- Closes the forward end of a recess low in the side of a flooded underwater hull. A side-scan sonar array lies in the recess, and its lead passes through this part into the hull.
- Datum: the hull's centre plane and mid-height. Distances run outboard and down.
- The recess is folded from 6.35 mm sheet of aluminium 5052 and ends square to the hull's length. The inboard face of its wall is 478 mm out; the upper face of its roof is 153.65 mm down.
- The hull skin slips over afterwards. Its inside is flat at 543.65 mm out, then curves at 113.65 mm radius about a point 430 mm out and 180 mm down.
- The lead crosses at 520 mm out and 203 mm down. It is 6 mm thick with a 20 mm plug moulded on, and must not chafe.
- Sea water on both sides, flow of 3 knots.
- Six a year.

The part has to cover the open end of the folded sheet, stay clear of the skin and let a finished plug through. Pressure is equal on both sides, so only flow loads it.

It is a flat piece of 6061-T6, laser-cut, welded to the recess and painted afterwards. At 6.35 mm it is as thick as the sheet it joins, so both take the weld's heat alike.

Two straight edges run to the wall's inboard face and the roof's upper face, which covers the ends of both sheets. The outer edge repeats the skin's side and bilge radius, set in by 0.5 mm so that the skin slips over it.

The lead's hole is 26 mm, which gives the plug 3 mm all round. A split rubber grommet then lines the hole, so that its edge cannot chafe the lead. About 7 mm of metal remains between the hole and the curved edge.

CAD program (FreeCAD, mm):

```python
"""Recess end."""

import math

import FreeCAD as App
import Part
from FreeCAD import Vector

LIGHT = 6.35
HALF_W, HALF_H, SHOULDER_R = 550, 300, 120
SKIN = LIGHT
IN_Y, IN_Z = HALF_W - SKIN, HALF_H - SKIN
SCAN_FORE = 235
SCAN_ROOF = -160
SCAN_WALL = 478
ARRAY_Y = 525
ARRAY_Z = -203
GROMMET_Y = ARRAY_Y - 5
PLUG_WAY = 26  # passes a signal plug of 20

# The shoulder's arc runs from the outer side down to the scan wall
radius = SHOULDER_R - SKIN
outer_y = -(IN_Y - 0.5)
centre_y = outer_y + radius
centre_z = -(IN_Z - 0.5) + radius
sweep = math.acos((centre_y + SCAN_WALL) / radius)


def shoulder_point(angle):
    """A point on the shoulder, by its angle below the outer side."""
    return Vector(
        SCAN_FORE,
        centre_y - radius * math.cos(angle),
        centre_z - radius * math.sin(angle),
    )


top_inner = Vector(SCAN_FORE, -SCAN_WALL, SCAN_ROOF + LIGHT)
top_outer = Vector(SCAN_FORE, outer_y, SCAN_ROOF + LIGHT)
arc_start = shoulder_point(0)
arc_end = shoulder_point(sweep)

profile = Part.Wire([
    Part.LineSegment(top_inner, top_outer).toShape(),
    Part.LineSegment(top_outer, arc_start).toShape(),
    Part.Arc(arc_start, shoulder_point(sweep / 2), arc_end).toShape(),
    Part.LineSegment(arc_end, top_inner).toShape(),
])
end = Part.Face(profile).extrude(Vector(LIGHT, 0, 0))

plug_hole = Part.makeCylinder(
    PLUG_WAY / 2, LIGHT + 2, Vector(SCAN_FORE - 1, -GROMMET_Y, ARRAY_Z), Vector(1, 0, 0)
)
end = end.cut(plug_hole)

result = end
Part.show(result)
```
